Design the fixed core of a drone's outrunner motor: it holds the stator and both bearings, and bolts to the arm's deck. 600 a year.

Datum: the deck's face on the motor's axis; z toward the propeller, in mm.
- Deck: 17.05 centring hole; four M3 screws from behind, on a 25 circle at 45°.
- Three motor leads pass through a slot 16 x 6, centred 20 off the axis.
- Stator: 20 bore, 8 high, from z 10 to 18. Its coils reach down to z 7.5.
- Bearings: two of 6 x 15 x 5, with outer faces at z -1 and 22.5.
- Rotating bell: 58 outside, 56 inside, rim at z 3. The air gap between magnets and stator is only 0.4.
- Loads: 28 N of thrust either way, 0.65 N m of torque.

With an air gap of 0.4 mm, stator and bearings must share one axis. That makes it a turned part, in 6061, which also leads heat from the stator to the deck.

The tube is 19.96 mm outside, for a bonded stator. The bond is lightly loaded: 0.65 N m at 10 mm radius is 65 N on about 500 mm². A shoulder of 21.4 mm sets the stator's height.

Both bearings are pressed into seats slightly under 15 mm, against a 13.4 mm land between them that takes thrust in either direction. The lower seat runs into the 1 mm pilot, which spreads the bearings as far apart as the height allows.

The M3 threads need depth, so the hub is 31 mm across and 5.5 mm high there, and stays 2 mm below the coils. Outside it the flange is only 2 mm thick. It closes the bell's open side and clears its rim by 1 mm.

The part in CadQuery (millimetres):

```python
"""Motor base. Bearing tube and stator seat."""

import cadquery as cq

MOTOR_PCD, PILOT_D, PILOT_H = 25, 17, 1  # motor face: four M3 on a 25 circle
PHASE_Y = 20
PHASE_SLOT = (16, 6)
BASE_D, BASE_T, BASE_HUB_D, BASE_HUB_H, BASE_SEAT_D, BASE_TOP = 56, 2, 31, 5.5, 23, 22.5
STATOR_BORE = 20
STATOR_Z = 10
BEARING_D = 15
BEARING_W = 5
BEARING_LAND = 13.4
BEARING_Z = (-PILOT_H, BASE_TOP - BEARING_W)

BASE_OUTSIDE = [
    (PILOT_D / 2 - 0.2, -PILOT_H),
    (PILOT_D / 2, 0.2 - PILOT_H),
    (PILOT_D / 2, 0),
    (BASE_D / 2, 0),
    (BASE_D / 2, BASE_T),
    (BASE_HUB_D / 2, BASE_T),
    (BASE_HUB_D / 2, BASE_HUB_H),
    (BASE_SEAT_D / 2 - 0.8, BASE_HUB_H),
    (BASE_SEAT_D / 2 - 0.8, STATOR_Z),
    (STATOR_BORE / 2 - 0.02, STATOR_Z),
    (STATOR_BORE / 2 - 0.02, BASE_TOP - 0.5),
    (STATOR_BORE / 2 - 0.5, BASE_TOP),
]
HOUSING_R = (BEARING_D - 0.014) / 2  # N7
BASE_INSIDE = [
    (HOUSING_R + 0.3, BASE_TOP),
    (HOUSING_R, BASE_TOP - 0.3),
    (HOUSING_R, BEARING_Z[1]),
    (BEARING_LAND / 2, BEARING_Z[1]),
    (BEARING_LAND / 2, BEARING_Z[0] + BEARING_W),
    (HOUSING_R, BEARING_Z[0] + BEARING_W),
    (HOUSING_R, 0.2 - PILOT_H),
    (HOUSING_R + 0.2, -PILOT_H),
]

part = (
    cq.Workplane("XZ")
    .polyline(BASE_OUTSIDE + BASE_INSIDE)
    .close()
    .revolve(360, (0, 0, 0), (0, 1, 0))
)

motor_holes = (
    cq.Workplane("XY")
    .polarArray(MOTOR_PCD / 2, 45, 360, 4)
    .circle(3 / 2)
    .extrude(BASE_HUB_H)
)
phase_slot = (
    cq.Workplane("XY")
    .center(0, PHASE_Y)
    .slot2D(*PHASE_SLOT)
    .extrude(BASE_T)
)

result = part.cut(motor_holes).cut(phase_slot)
```
